Under the sheet in a hand punch press, this tool forms the lower cutting edge for 14 mm holes, mostly in 1.5 mm mild steel. A 14 mm punch enters it by 2.6 mm with up to 59 kN behind it, and the slug must then drop free. The tool stands in a holder with a 36 mm seat, 10 mm deep, above a 26 mm slug hole; a set screw grips it from the side, 4.5 mm above the seat's floor. Its top face must lie 5 mm above the holder, and only 11 mm are free above that face. Users lift it out through this gap to regrind it. Make 200 a year.

The die is a plain ring of O1 tool steel, turned, hardened to 58 to 60 HRC and ground. It is 15 mm high: 10 in the seat and 5 above it. To come out it rises 10 mm, which the 11 mm gap allows. The outside is 35.98 mm, so it slips in without shaking.

The hole is 14.3 mm. That gives 0.15 mm a side, a tenth of the usual sheet's thickness. Only the top 1.5 mm is a straight land. The punch goes 2.6 mm in, so it pushes each slug past the land. Below, the hole widens to 16.3 mm at the foot, and the slug falls.

Full force bears on the ring between the slug hole and the die's foot chamfer: 59,000 / 430 = 137 MPa. After regrinding, a shim under the die restores its height.

CAD program (FreeCAD, mm):

```python
"""Die 14."""

import FreeCAD as App
import Part
from FreeCAD import Vector

SLIP = 0.02  # play of a located fit, off the shaft
HOLDERS = {"small": (10, 25, 13), "medium": (22, 36, 26), "large": (32, 45, 35)}  # largest punch, die seat, slug hole
DIE_H = 15
DIE_CLEARANCE = 0.3
DIE_LAND = 1.5
DIE_RELIEF = 1


def holder_for(punch):
    return next(name for name, sizes in HOLDERS.items() if punch <= sizes[0])


def half_section(*points):
    """The outline (r, z) of a piece that is turned about Z."""
    corners = [Vector(r, 0, z) for r, z in points]
    return Part.Face(Part.makePolygon(corners + corners[:1]))


d = 14

r, hole = (HOLDERS[holder_for(d)][1] - SLIP) / 2, (d + DIE_CLEARANCE) / 2
section = half_section((hole + DIE_RELIEF, 0), (r - 0.5, 0), (r, 0.5), (r, DIE_H - 0.5), (r - 0.5, DIE_H), (hole, DIE_H), (hole, DIE_H - DIE_LAND))
tool = section.revolve(Vector(0, 0, 0), Vector(0, 0, 1), 360)

result = tool
Part.show(result)
```
